A foot pump needs a plunger that slides in a barrel with a 17 mm bore, 23 mm long, and delivers oil at up to 225 bar. All positions are from the barrel's outer face. A 24 mm steel roller drives the plunger inward by 24.8 mm, to 1.5 mm short of that face, and its contact wanders up to 5 mm off the axis. Behind the barrel the chamber is 21 mm wide up to 51 mm in, and its roof is at 54 mm. A return spring 13.5 mm in diameter stands between plunger and roof and must keep at least 50 mm of length at full stroke. The spring must not be able to push the plunger out. One per pump, 1,000 pumps a year.

The spring decides the shape. At full stroke only 55.5 mm lies between the roller and the roof, and the spring wants 50 of it. The plunger is therefore a cup: a 14 mm bore takes the spring, and a 4 mm floor leaves it 51.5 mm.

A flange of 20 x 2.5 mm at the inner end rests on the barrel when the pedal is up and keeps the plunger in. It goes in from behind, before the barrel is fitted.

The wall is 1.48 mm thick. At 225 bar it sees 22.5 × 7 / 1.48 = 106 MPa. The roller presses on the floor with 5.1 kN along a line, which would wear soft steel, so I use 16MnCr5, case-hardened 0.3 mm deep to 58 HRC.

It's turned, hardened, ground undersize, hard-chromed for the seal and finish-ground to 16.96 mm over the chrome, which keeps 0.04 mm of play in the barrel. An 0.8 mm chamfer leaves the end flat beyond the roller's 5 mm of wander.

CAD program (FreeCAD, mm):

```python
"""Plunger. z = 0 is the end that the roller pushes, and z runs inward.
With the pedal up, that end stands 26.3 mm outside the barrel's outer face."""

from math import radians, sin

import FreeCAD as App
import Part
from FreeCAD import Vector

PLUNGER_D = 17
PLUNGER_BORE = 14
PLUNGER_FLOOR = 4
PLUNGER_OUT = 1.5
FLANGE = (20, 2.5)
BARREL_L = 23
CRANK, CRANK_REST = 24, -45  # the roller's crank: its length, and its angle in degrees with the pedal up
PRESS = 64
PUMP_STROKE = round(CRANK * (sin(radians(CRANK_REST + PRESS)) - sin(radians(CRANK_REST))), 1)
PLUNGER_L = PUMP_STROKE + PLUNGER_OUT + BARREL_L + FLANGE[1]


def rod(d, z0, z1):
    """A round from z0 to z1."""
    return Part.makeCylinder(d / 2, z1 - z0, Vector(0, 0, z0))


def rims(part, d, *heights):
    """The round edges of one diameter at these heights."""
    return [e for e in part.Edges if isinstance(e.Curve, Part.Circle)
            and abs(2 * e.Curve.Radius - d) < 0.01
            and any(abs(e.Curve.Center.z - z) < 0.01 for z in heights)]


p = rod(PLUNGER_D - 0.04, 0, PLUNGER_L)
p = p.makeChamfer(0.8, rims(p, PLUNGER_D - 0.04, 0))
p = p.fuse(rod(FLANGE[0], PLUNGER_L - FLANGE[1], PLUNGER_L)).removeSplitter()
p = p.cut(rod(PLUNGER_BORE, PLUNGER_FLOOR, PLUNGER_L))

result = p
Part.show(result)
```
